A crawler's final drive hangs on an upright plate, 50 thick, that sticks out behind the welded track frame. Track pull bends this plate sideways, and the part asked for stiffens it on its inboard face, once at the plate's upper edge and once at its lower edge.

Datum: the corner where the plate's inboard face leaves the frame's rear wall.

- The rear wall gives 90 of backing inboard of the plate.
- The drive's bolt heads begin 328 behind the wall.
- A slanting closing web, 12 thick, will run between the upper and lower part, its inner face from 75 inboard at the wall to the plate's face 260 behind it.
- Track pull: 86 kN at peak, 140 outboard of the plate's middle.
- Mud, stones, constant reversal of load.

Forty a year.

Sideways bending is 86 kN x 0.14 m = 12 kNm, and it has to pass into the frame at its rear wall. The rib is therefore deepest there, using all 90 of the backing, and tapers to 30 at its far end.

It is 270 long. That carries it just past the closing web, which meets the plate at 260, and leaves 58 to the drive's bolt heads for a socket. With the web welded between them, two ribs and the plate form a closed box, which is much stiffer than ribs that stand alone.

The rib's edge lies outside the web's outer face all along, so there is a ledge for the weld. It is only about 3 wide at the wall, and grows to 8 at 20 behind it and to about 20 at the web's far end. Over those first 20 the web's edge has to be bevelled, so that the weld keeps its depth.

It is laser-cut from 15 mm S355, a flat piece with five straight edges. The same shape serves top and bottom, left and right. The narrow tip is where stress gathers, so its weld has to be run round the end and checked.

The model, in CadQuery:

```python
"""Mount rib."""

import cadquery as cq

WALL_T = 15  # tub, track frames, arms
TRACK_X = 820
FRAME_HALF = 255
DRIVE_X = 705
MOUNT_T = 50
RIB_L = 270

RIB_W = DRIVE_X - MOUNT_T - TRACK_X + FRAME_HALF

result = (
    cq.Workplane("XY")
    .polyline([(0, 0), (0, RIB_L), (-30, RIB_L), (-RIB_W, 20), (-RIB_W, 0)])
    .close()
    .extrude(WALL_T)
)
```
